The front of a 3.2 kg floor robot rests on one small swivelling wheel. This is its roller.

- Axle: a steel pin, 3 mm in diameter and 28 mm long, knurled in the middle. The pin turns in the fork's legs, so the roller must turn with it.
- Fork: inner faces of the legs 11.4 mm to each side of the middle; its roof is 15 mm above the pin's axis.
- The pin's axis is 13 mm above the floor and 6 mm behind the vertical swivel axis.
- Load: 7 N while driving and 94 N when the robot is set down hard.
- Speed 0.31 m/s, on tiles, wood and rugs, with grit and hair. It swivels on the spot many times an hour and must not mark the floor.
- One in each robot, 300,000 a year.

Height above the floor fixes the radius at 13 mm, which leaves 2 mm under the fork's roof. The roller turns at about 230 rpm in grit, so I choose nylon for its toughness and wear, injection moulded.

The tread is a barrel: 13 mm in radius at the crown and 11.3 mm near the edges. It touches a hard floor near its middle, so it scrubs little as it swivels, and on rugs its width of about 21 mm spreads the load.

A hub 22 mm long keeps the roller between the legs with 0.4 mm to each side. Its bore is 2.92 mm over the middle 6 mm, a press fit on the knurl. Towards the ends it opens to 3.4 mm, which guides the pin in.

A 2 mm web joins hub and rim in the middle. The mould parts at the crown, and both halves core out the sides, so that hub and web are about 2 mm thick. The rim grows from 1.7 mm at its edges to 3.7 mm under the crown, and may sink there by some hundredths of a millimetre. The barrel falls away by 1.7 mm to its edges, so the roller still touches the floor near its middle.

The part in FreeCAD (millimetres):

```python
"""Caster roller. The origin is its middle, and z runs along the pin, which lies level in the robot."""

import FreeCAD as App
import Part
from FreeCAD import Vector

CASTER_R = 13
CASTER_W = 22
CASTER_PIN = (3, 28)


def make_caster_roller():
    h, bore = CASTER_W / 2, CASTER_PIN[0] / 2 - 0.04
    lower = [(1.7, -h), (3.4, -h), (3.6, -1), (9.3, -1), (9.6, 0.4 - h), (11.3, 0.4 - h)]
    upper = [(11.3, h - 0.4), (9.6, h - 0.4), (9.3, 1), (3.6, 1), (3.4, h), (1.7, h), (1.6, 4), (bore, 3), (bore, -3), (1.6, -4), (1.7, -h)]
    lower = [Vector(r, 0, z) for r, z in lower]
    upper = [Vector(r, 0, z) for r, z in upper]
    tread = Part.Arc(lower[-1], Vector(CASTER_R, 0, 0), upper[0]).toShape()
    profile = Part.Wire(Part.makePolygon(lower).Edges + [tread] + Part.makePolygon(upper).Edges)
    return Part.Face(profile).revolve(Vector(0, 0, 0), Vector(0, 0, 1), 360)


result = make_caster_roller()
Part.show(result)
```
